Six cables come up through the turning base of a robot arm, and a rubber sheet seals round them. This part presses that sheet down. Measured from the middle of a milled pad 64 x 114 mm, the pad has M5 threads at x −18 and +22, y ±50, and a slot from x −25 to +23 and y −10 to +44. The rubber is 3 mm thick and must be squeezed to 2.5. The cables stand at x −15, −1 and +13: in the row at y 18 they are 12, 9 and 9 mm thick, in the row at y 4 they are 6, 9 and 6. The place is dusty and gets splashed. We need 400 a year.

The part has to spread the force of four screws over soft rubber and keep its edges off the cables. A flat plate does both, if it is stiff enough. It is cut by laser from 8 mm S235 and powder coated against splashes.

Soft rubber squeezed by 0.5 mm pushes back with about 0.3 N/mm², even where it is free to bulge. Over the 100 mm between screws that would bow a 2 mm steel plate by some 3 mm, so halfway along the rubber would hardly be squeezed and water could creep under it. Beside the slot the sheet is 47 x 64 mm and only 3 thick, so solid rubber can't bulge there and pushes back with some 9 N/mm². That makes 27 kN, more than the two M5 screws there can pull.

So the sheet's designer is asked for closed-cell sponge rubber, also 3 mm thick, which gives way inside and pushes back with 0.1 N/mm² at most. That would still bow a 2 mm plate by some 1 mm, so the plate is 8 mm thick; it bows by less than 0.1 mm.

The outline follows the pad, 64 x 114 with 5 mm corners, so the rubber is covered to its edge. Four 5.5 mm holes take M5 x 16 screws, which reach 5.5 mm into the pad. Sponge rubber gives them no firm stop, so each is driven 5/8 of a turn past first touch, which is the 0.5 mm of squeeze, and thread locker holds it there.

One window of 48 x 32 mm lets all six cables through. Six separate holes would put a steel edge round each cable. The window leaves at least 3.5 mm between steel and cable, so only rubber touches them. It is shorter than the slot below: the plate reaches 6 mm over one end of the slot and 16 over the other, and backs the rubber there.

The part in build123d (millimetres):

```python
"""Cable plate. x and y run from the axis that the arm turns on: the middle of the pad lies at x = 142, y = 0. The plate's underside is z = 0."""

from typing import NamedTuple
from build123d import *

UP, DOWN, FAR, NEAR, REAR, FRONT = (Vector(v) for v in ((0, 0, 1), (0, 0, -1), (0, 1, 0), (0, -1, 0), (1, 0, 0), (-1, 0, 0)))
CLEAR = {3: 3.4, 4: 4.5, 5: 5.5, 6: 6.6, 8: 9, 10: 11}
CABLE_PLATE_T = 8  # keeps the sponge rubber evenly squeezed between screws 100 apart


class Holes(NamedTuple):
    """A pattern of like holes: their mouths, the way out of the metal, the size and the full depth."""
    at: list
    way: Vector
    d: float
    depth: float
    kind: str = "blind"  # blind, through, reamed, reamed through, tapped, tapped through
    pitch: float = 0  # of a fine thread


CABLE_PAD_X, CABLE_PAD_HALF, CABLE_PAD_Z = (110, 174), 57, 283
CABLE_SLOT_X = (117, 165)
CABLE_ROWS = (18, 4)


def outline(*points, radius=0):
    """A closed sketch through points, its corners rounded."""
    with BuildSketch() as sketch:
        with BuildLine():
            Polyline(*points, close=True)
        make_face()
        if radius:
            fillet(sketch.vertices(), radius)
    return sketch.sketch


CABLE_PLATE_HOLES = Holes([Vector(x, s * (CABLE_PAD_HALF - 7), CABLE_PAD_Z) for x in (CABLE_PAD_X[0] + 14, CABLE_PAD_X[1] - 10) for s in (-1, 1)], UP, 5, 10, "tapped")


def holed(sketch, *holes):
    """A flat blank with round holes, given as (diameter, points)."""
    with BuildSketch() as blank:
        add(sketch)
        for d, points in holes:
            with Locations(*points):
                Circle(d / 2, mode=Mode.SUBTRACT)
    return blank.sketch


CABLE_PLATE_POINTS = [(p.X, p.Y) for p in CABLE_PLATE_HOLES.at]
CABLE_PLATE_CORNERS, CABLE_PLATE_R = [(CABLE_PAD_X[k], s * CABLE_PAD_HALF) for k, s in ((0, -1), (1, -1), (1, 1), (0, 1))], 5


def cable_plate_blank():
    with BuildSketch() as blank:
        add(holed(outline(*CABLE_PLATE_CORNERS, radius=CABLE_PLATE_R), (CLEAR[5], CABLE_PLATE_POINTS)))
        with Locations((sum(CABLE_SLOT_X) / 2, sum(CABLE_ROWS) / 2 + 1)):
            RectangleRounded(CABLE_SLOT_X[1] - CABLE_SLOT_X[0], 32, 5, mode=Mode.SUBTRACT)
    return blank.sketch


def flat_piece(blank, thickness, *openings):
    """A piece cut from sheet, lying on z = 0."""
    with BuildPart() as piece:
        extrude(blank, amount=thickness, dir=UP)
        for opening in openings:
            extrude(opening, amount=thickness, dir=UP, mode=Mode.SUBTRACT)
    return piece.part


result = flat_piece(cable_plate_blank(), CABLE_PLATE_T)
```
